- Closes the battery opening in the underside of a delivery robot. The 4.6 kg pack stands on it.
- Datum: centre of the opening, x right, y forward, mm.
- Opening: 141 x 141 in a steel floor plate, with a bay for the plug, 30 wide at x −56 and reaching to y −100.
- Fixing: four M4 threads in the floor plate at (±79, ±66), reached from below.
- A caster turns nearby and sweeps radius 61 about (0, −158).
- The floor plate's underside is 37 mm above the ground. Keep at least 28 mm clear, screw heads included.
- If the robot grounds on a sill, its whole 574 N may rest on the middle of this part.
- A technician removes it to change the pack. Wet floors. 3,000 a year.

Grounding on a sill sets the thickness, not the battery's weight. With 574 N in the middle of the 158 mm between the screws, the bending moment is 22.7 N·m. Over 146 mm of width, 4 mm sheet sees 58 MPa; 2 mm would see 233 MPa, the yield of S235.

So it is a flat 4 mm sheet, laser cut, tumbled to take the sharp edges off for the technician's hands, and powder coated against wet floors. It stays flat because the pack stands on it and any rib below would cost ground clearance. With button-head screws, 30 mm remain.

The main outline is 172 x 146 mm, wide at the sides where the screws sit. A tab covers the plug's bay with a 2 mm rim, which keeps it 9 mm clear of the caster.

CAD program (build123d, mm):

```python
"""Battery hatch."""

from build123d import *

BATTERY = (140, 140, 150)
SOCKET_X = -56
PLUG_ROOM = 30
HATCH, HATCH_T, HATCH_HOLES = (172, 146), 4, (158, 132)
CLEAR = {3: 3.4, 4: 4.5, 5: 5.5, 6: 6.6}  # ISO 273 medium


def battery_way(size, rim):
    """The battery's outline with a bay for its plug."""
    with BuildSketch() as way:
        RectangleRounded(*size, 6)
        with Locations((SOCKET_X, -BATTERY[1] / 2)):
            RectangleRounded(PLUG_ROOM + 2 * rim, 2 * (PLUG_ROOM + rim), 6)
    return way.sketch


with BuildPart() as hatch:
    with BuildSketch():
        add(battery_way(HATCH, 2))
        with GridLocations(*HATCH_HOLES, 2, 2):
            Circle(CLEAR[4] / 2, mode=Mode.SUBTRACT)
    extrude(amount=HATCH_T)

result = hatch.part
```
